A generator's main breaker has to stand off the back wall of its control box, so that its terminals meet the busbars and its handle comes through the front panel. This bracket carries it.

- Datums: the wall's inner face and the breaker's centre.
- The breaker is 105 mm wide, 165 mm high and weighs 1.65 kg. Its terminal faces lie 31.5 mm in front of its back, and must be 76 mm from the wall.
- Four M4 screws enter from the breaker's front, 17.5 mm to either side and 58 mm above and below centre.
- The wall has four M5 studs, 28 mm to either side and 86 mm above and below centre.
- Under the breaker a terminal shroud reaches back to the wall. Its side walls are 105 mm apart inside.
- A battery charger is already fixed to the wall on the left. Its near end is 30 mm deep and comes to 37 mm from the breaker's centre; it reaches from 4 mm above centre to 72 mm below.
- The handle, about 100 mm in front of the breaker's back, takes some 50 N up or down.
- It stays dry inside the box. Quantity: 400 a year.

Terminals at 76 mm, less the 31.5 mm inside the breaker, put its back 44.5 mm from the wall. A top-hat section reaches that height in one piece, where separate pillars would be four. It is laser-cut and folded from 1.9 mm galvanised sheet, which needs no coating in a dry box.

The raised face is 148 mm high and carries four self-clinching M4 nuts. The breaker's screws can then be driven from the front, with nothing to hold behind.

Two feet turn outward to an overall height of 192 mm and drop over the wall's studs with 5.5 mm holes. Their nuts lie partly behind the breaker's edges, so the bracket is fixed first and the breaker after it.

The charger sets the width. The shroud alone would allow 88 mm, with 8.5 mm to spare on each side, but the bracket would then lap the charger's end by 7 mm, and there the inner face of its lower leg, 72 mm below centre, would touch the charger's underside with no gap. So the bracket is 70 mm wide, which passes the charger by 2 mm, leaves 17.5 mm on each side inside the shroud and still has 7 mm from the studs' centres to the edge. The handle's force is small: 50 N at about 145 mm from the wall is 7.3 N m, and over studs 172 mm apart that pulls 42 N.

CAD program (build123d, mm):

```python
"""Breaker bracket. x = 0 is the wall's outer face, 1.52 behind the inner face that the feet stand on; y = 0 and z = 0 are the breaker's centre, z up."""

from build123d import *

LIGHT = 1.52
SKIN = 1.9
CLEAR = {3: 3.4, 4: 4.5, 5: 5.5, 6: 6.6, 8: 9, 10: 11, 12: 13.5}
CLINCH = {4: 5.4, 5: 6.4, 6: 8.7}
BREAKER_BASE = 46
BREAKER_SCREWS, BRACKET_SCREWS = [(y, z) for y in (-17.5, 17.5) for z in (-58, 58)], [(y, z) for y in (-28, 28) for z in (-86, 86)]
ADD, CUT = Mode.ADD, Mode.SUBTRACT
X, Y, Z = Vector(1, 0, 0), Vector(0, 1, 0), Vector(0, 0, 1)
ALONG = {"x": X, "y": Y, "z": Z}
ACROSS = {"x": Plane.YZ, "y": Plane.XZ, "z": Plane.XY}


def outline(*corners):
    """A polygon; a corner's third number rounds it."""
    with BuildSketch(mode=Mode.PRIVATE) as s:
        Polygon(*[c[:2] for c in corners], align=None)
        for u, v, r in (c for c in corners if len(c) == 3 and c[2]):
            fillet(s.vertices().sort_by_distance((u, v, 0))[0], r)
    return s.sketch


def repeated(sketch, places):
    return Sketch([face.moved(place) for place in places for face in sketch.faces()])


def discs(d, at=((0, 0),), bore=0):
    with BuildSketch(mode=Mode.PRIVATE) as s:
        Circle(d / 2)
        if bore:
            Circle(bore / 2, mode=CUT)
    return repeated(s.sketch, [Pos(*spot) for spot in at])


def folded(line, t):
    """The section of a folded sheet: line is one face, with the metal on its left (t < 0: right). Bends have an inside radius of one thickness, or a corner's third number."""
    spots = [Vector(*p[:2]) for p in line]
    ways = [(b - a).normalized() for a, b in zip(spots, spots[1:])]
    near, far = [], []
    for corner, p, a, b in zip(line, spots, ways[:1] + ways, ways + ways[-1:]):
        q = p + Z.cross(a + b) * (t / (1 + a.dot(b)))
        turn, r = a.cross(b).Z * t, corner[2] if len(corner) == 3 else abs(t)
        near.append((p.X, p.Y, 0 if abs(turn) < 1e-9 else r + abs(t) * (turn > 0)))
        far.append((q.X, q.Y, 0 if abs(turn) < 1e-9 else r + abs(t) * (turn < 0)))
    return outline(*near, *reversed(far))


def slab(axis, sketch, start, end, mode=ADD):
    """Extrudes the sketch along an axis, from start to end."""
    return extrude(Pos(ALONG[axis] * min(start, end)) * (ACROSS[axis] * sketch), abs(end - start), dir=ALONG[axis], mode=mode)


def cut(axis, sketch, start, end):
    slab(axis, sketch, start, end, CUT)


def drill(axis, d, spots, start, end):
    cut(axis, discs(d, spots), start, end)


with BuildPart() as p:
    half = [(LIGHT, 96), (LIGHT, 72), (BREAKER_BASE - SKIN, 72)]
    slab("y", folded(half + [(x, -z) for x, z in reversed(half)], SKIN), -35, 35)  # passes the battery charger by 2
    drill("x", CLINCH[4], BREAKER_SCREWS, BREAKER_BASE - SKIN, BREAKER_BASE)
    drill("x", CLEAR[5], BRACKET_SCREWS, LIGHT, LIGHT + SKIN)

result = p.part
```
